This one closes the low front end of a trailer's hollow side wall, right behind the front wheel, where it is hit by spray and grit. It has no calculated load beyond holding the skins together.

Datum: the inner skin's lower front corner, y rearward, z up. The two skins stand 76 mm apart. The outer skin has holes for 4.8 mm rivets 18 behind the front edge, at z 16, 46, 76, 106 and 142; the inner skin has only those at 76 and 142. A splash plate, 76 wide and 170 high, is riveted flat on the front along the wall's middle, at z 66, 96, 126 and 156. The sill's own channel begins 32 behind the front edge, so stay ahead of that. We need 60 a year, two per trailer.

A folded channel does this with one piece: the web faces the wheel, and the two flanges run back between the skins. It is 2 mm 5052-H32, laser-cut, folded and powder-coated, since it lives in spray.

Over its flanges it is 76 mm wide, to fill the gap. The flanges are 30 deep: the rivets lie 18 from the front, which leaves 12 mm to the edge, and the sill's channel stays 2 mm clear. Turning the flanges rearward leaves a flat front for the splash plate, whose four rivets go through the web's middle. The post is 168 high, just under the plate's top.

All five side holes go through both flanges, though the inner skin uses two of them. Three holes stay empty, but the post is the same for both walls.

CAD program (FreeCAD, mm):

```python
"""Sill post. The inner skin's lower front corner lies at y = 305, z = 222; x = 0 is midway between the skins."""

import FreeCAD as App
import Part
from FreeCAD import Vector

WALL = 80
SKIN = 2
FLANGE = 30
RIVET_IN = 18
CHANNEL = WALL - 2 * SKIN
SILL_FRONT = 305
SILL_LOW = 222
POST_TOP = 400
RIVET_HOLE = 5.1
POST_RIVETS = [(SILL_FRONT + RIVET_IN, z) for z in (238, 268, 298, 328, 364)]
SPLASH_ZS = (288, 318, 348, 378)
X = Vector(1, 0, 0)
Y = Vector(0, 1, 0)


def rounded_block(width, front, radius):
    """A block from front to the flange tips, over the post's height, with its two upright front edges rounded."""
    depth = SILL_FRONT + FLANGE - front
    height = POST_TOP - 10 - SILL_LOW
    block = Part.makeBox(width, depth, height, Vector(-width / 2, front, SILL_LOW))
    edges = [e for e in block.Edges
             if abs(e.CenterOfMass.y - front) < 0.01 and e.BoundBox.ZLength > height / 2]
    return block.makeFillet(radius, edges)


def make_sill_post():
    outer = rounded_block(CHANNEL, SILL_FRONT, 2 * SKIN)
    inner = rounded_block(CHANNEL - 2 * SKIN, SILL_FRONT + SKIN, SKIN)
    post = outer.cut(inner)
    holes = [Part.makeCylinder(RIVET_HOLE / 2, CHANNEL + 2, Vector(-CHANNEL / 2 - 1, y, z), X)
             for y, z in POST_RIVETS]
    holes += [Part.makeCylinder(RIVET_HOLE / 2, SKIN + 2, Vector(0, SILL_FRONT - 1, z), Y)
              for z in SPLASH_ZS]
    return post.cut(holes)


result = make_sill_post()
Part.show(result)
```
